On each side of a wheeled restaurant robot, a swinging arm carries a drive wheel and a castor. This part holds the arm's pivot under the floor plate. Heights count from the pivot axis.
- Floor plate: steel, 5 mm thick, underside 38 mm above the axis; it may be drilled and tapped.
- Pivot pin: 15.97 mm journal, with 46.4 mm free between the arm and the end washer.
- Two flanged sintered bushes run on it, one from each end: bore 16, outside 22, 16 long in all, flange 28 × 3 mm.
- Load: 250 N upward at rest and 700 N at a door sill, acting up to 75 mm outboard of the journal's middle.
- The axis must return to the same line after a repair, and the unit comes out downward.
- The floor is 45 mm below the axis; keep 20 mm clear of it, screw heads included.
- 200 a year.

The block has to hold two bushes in line and come back to the same place. I saw it from 6061 flat bar, face it to 40 mm and bore 22 mm straight through, so both bushes share one bore. With two 3 mm flanges that makes 46 mm, which leaves 0.4 mm of play on the journal.

It is 55 mm high and reaches 17 mm below the axis, with 6 mm of metal under the bore. Four M6 screws go up through it into the plate. Their heads end 22 mm above the floor.

The 700 N acts up to 55 mm outside the block's edge, a tipping moment of 38 N m. The inner screws are 30 mm from that edge, so the two together pull about 1,300 N, well within what M6 bears.

Screws in clearance holes don't locate. Two 5 mm dowels, 42 mm apart, do that, in seats 8 mm deep in the top face.

The model, in CadQuery:

```python
"""Pivot block, about the pivot axis at the middle of the block's width: x up, z outward."""

import cadquery as cq

SIDES = (1, -1)  # both ways from a middle line
CLEAR = {3: 3.4, 4: 4.5, 5: 5.5, 6: 6.6, 8: 9}  # clearance holes
LEAD_IN = 0.5


def grid(x, y):
    return [(a * x, b * y) for a in SIDES for b in SIDES]


CASTOR_H = 83
PIVOT_Z = 45
BUSH_D = 22
PIVOT_BLOCK, PIVOT_HOLES, PIVOT_DOWELS = (55, 60, 40), grid(10, 21), [(0, way * 21) for way in SIDES]  # the holes as seen from above
DOWEL_DEPTH = 8
DOWEL_SEAT = 4.97

height, _, width = PIVOT_BLOCK

# The pivot block's top, which lies under the chassis.
top = cq.Workplane(cq.Plane(origin=(CASTOR_H - PIVOT_Z, 0, 0), xDir=(0, 0, 1), normal=(1, 0, 0)))

block = (
    cq.Workplane("XY")
    .box(*PIVOT_BLOCK)
    .translate((CASTOR_H - PIVOT_Z - height / 2, 0, 0))
    .faces(">Z")
    .workplane(origin=(0, 0, 0))
    .hole(BUSH_D, width)
    .edges("%CIRCLE")
    .chamfer(LEAD_IN)
    .copyWorkplane(top)
    .pushPoints(PIVOT_HOLES)
    .hole(CLEAR[6], height)
    .copyWorkplane(top)
    .pushPoints(PIVOT_DOWELS)
    .hole(DOWEL_SEAT, DOWEL_DEPTH)
)

result = block
```
